The carriage of a robot track is a 25 mm steel plate, 900 mm wide, with a pedestal welded on top. At one end the plate runs on 250 mm past the pedestal's last cross rib, and the runner blocks there push it up. This part stiffens that overhang along each side edge.

- The rib meets the plate's side edge with a toe 43 mm high.
- Each runner block pushes up with about 5 kN at most, 140 mm beyond the rib and 80 mm in from the edge.
- The blocks' screws need the plate clear from 25 mm inside the edge inward.
- The part must not stick out past the plate's edge or end.
- Two per carriage, 80 a year.

Strength isn't the question: 2 × 5 kN × 140 mm on a plate 900 × 25 mm gives only 15 MPa. Stiffness is, since a plate that bends here tilts the runner blocks.

An upright rib does most for its weight. I cut it from 10 mm S235 plate, the same weldable steel as the carriage, and set it flush with the edge, which leaves 15 mm to the screws' zone. At the pedestal it is 43 mm high, to meet the rib's toe without a step. There it raises the second moment of half the plate from 0.59 to 1.13 million mm⁴, nearly double.

The bending moment fades toward the plate's end, so the height falls in a straight line to 10 mm over the 250 mm. That leaves an end high enough to take a fillet weld on its inner side. The outer face and the end lie flush with the plate, so there is no ledge for a fillet there; those joints are only sealed before painting. A 5 mm fillet along the inner side is enough for the plate: it passes the wedge's 8.7 kN into it over 140 mm at 18 MPa. The same fillet must run on up the inner corner to the rib's toe, since the wedge stiffens the plate at the pedestal only if the rib takes that force; over 43 mm it makes 57 MPa, which S235 bears easily. The blank is a plain four-sided shape, the same for both sides.

The part in OpenSCAD (millimetres):

```openscad
// Edge wedge, drawn lying flat: x runs from the rib to the plate's end, y up from the plate's top, z through the thickness.

$fn = 96;

CARRIAGE_X = [-295, 545];
RIB_TOE = 43;
RIB_X = 295;
WEDGE_T = 10;
WEDGE_TIP = 10;

length = CARRIAGE_X[1] - RIB_X;

linear_extrude(WEDGE_T)
    polygon([[0, 0], [length, 0], [length, WEDGE_TIP], [0, RIB_TOE]]);
```
